A robot speaks to guests through two small loudspeakers behind slots in its rear cover, and each needs a holder; that makes 4,000 a year. The only fixing nearby is the top of a rear castor's mount, z = 0, with four M6 bolts on a 46 mm square round the castor's axis. The loudspeaker faces rearward with its frame at y = 39 from that axis and its centre at z = 39. It has a 52 mm square frame, M3 screws on a 42 mm square, a 47 mm basket and a magnet that reaches 32 mm back, and it weighs 0.1 kg. It must not rattle.

With the castor's bolts as the only fixing, the bracket becomes a washer plate under their nuts with an upright face: one strip of 2 mm steel with a single bend. Clamped by four M6 bolts, it can't work loose or buzz. Steel also stands that clamping, where a plastic foot would creep under the nuts.

The foot is 66 mm wide and reaches 10 mm past the bolts on three sides. The face rises to z = 69, which backs the whole frame. A 48 mm hole passes the basket with half a millimetre all round, and the magnet hangs free above the foot.

M3 clinch nuts are pressed into the face at the loudspeaker's corners, so it can be screwed on from the rear later, when nobody can reach behind it. Laser cutting suits the hole pattern, and powder coat protects the steel.

The part in build123d (millimetres):

```python
"""Speaker bracket. Its origin is a rear castor's axis, whose bolts it shares."""

import math
from build123d import *

SHEET_T = 3
THIN_T = 2
SPEAKER_Y, SPEAKER_Z = 204, 127
ARM_X = 140
CASTOR = (ARM_X, 165)
CASTOR_H = 85
CASTOR_PITCH = 46
BRIDGE_TOP = CASTOR_H + SHEET_T
CLEAR = {3: 3.4, 4: 4.5, 5: 5.5, 6: 6.6}
CLINCH = {3: (4.2, 6.3, 1.5), 6: (8.7, 11, 4)}  # hole, body, height
SIDES = (1, -1)


def four(x, y):
    return [(sx * x, sy * y) for sy in (-1, 1) for sx in SIDES]


def outline(corners, plane=Plane.XY):
    """A polygon through (x, y, radius), each corner rounded by its radius."""
    with BuildSketch(plane) as sketch:
        turn = sum(a[0] * b[1] - a[1] * b[0] for a, b in zip(corners, corners[1:] + corners[:1]))
        Polygon(*[c[:2] for c in corners[:: 1 if turn > 0 else -1]], align=None)
        for x, y, radius in corners:
            if radius > 0:
                fillet(sketch.vertices().sort_by_distance((x, y, 0))[0], radius)
    return sketch.sketch


def beside(line, distance):
    """The line of (x, y, radius) moved to its left, with concentric corners."""
    heading = [math.atan2(b[1] - a[1], b[0] - a[0]) for a, b in zip(line, line[1:])]
    moved = []
    for (x, y, radius), before, after in zip(line, heading[:1] + heading, heading + heading[-1:]):
        turn = math.remainder(after - before, math.tau)
        reach, way = distance / math.cos(turn / 2), before + turn / 2
        moved.append((x - reach * math.sin(way), y + reach * math.cos(way), radius and radius - distance * math.copysign(1, turn)))
    return moved


def band(line, near, far, plane):
    """The strip between two distances to the left of a line."""
    return outline(beside(line, near) + beside(line, far)[::-1], plane)


def folded(points, thickness, plane):
    """Section of sheet that lies to the left of the points; the inside radius of each bend is one thickness."""
    turns = [(b[0] - a[0]) * (c[1] - b[1]) - (b[1] - a[1]) * (c[0] - b[0]) for a, b, c in zip(points, points[1:], points[2:])]
    radii = [0, *[thickness * (2 if turn > 0 else 1) for turn in turns], 0]
    return band([(*p, r) for p, r in zip(points, radii)], 0, thickness, plane)


CASTOR_HOLES = four(CASTOR_PITCH / 2, CASTOR_PITCH / 2)
SPEAKER_CUT = 48
SPEAKER_PITCH = 42
SPEAKER_HOLES = four(SPEAKER_PITCH / 2, SPEAKER_PITCH / 2)

y, z = SPEAKER_Y - CASTOR[1], SPEAKER_Z - BRIDGE_TOP
with BuildPart() as bracket:
    extrude(folded([(-33, 0), (y, 0), (y, z + 30)], THIN_T, Plane.YZ), amount=33, both=True)
    fillet(bracket.edges().filter_by(Axis.Y).group_by(Axis.Z)[-1], 8)
    with Locations(*CASTOR_HOLES):
        Hole(CLEAR[6] / 2)
    with BuildSketch(Plane.XZ), Locations((0, z)):
        Circle(SPEAKER_CUT / 2)
        with Locations(*SPEAKER_HOLES):
            Circle(CLINCH[3][0] / 2)
    extrude(amount=-y, mode=Mode.SUBTRACT)

result = bracket.part
```
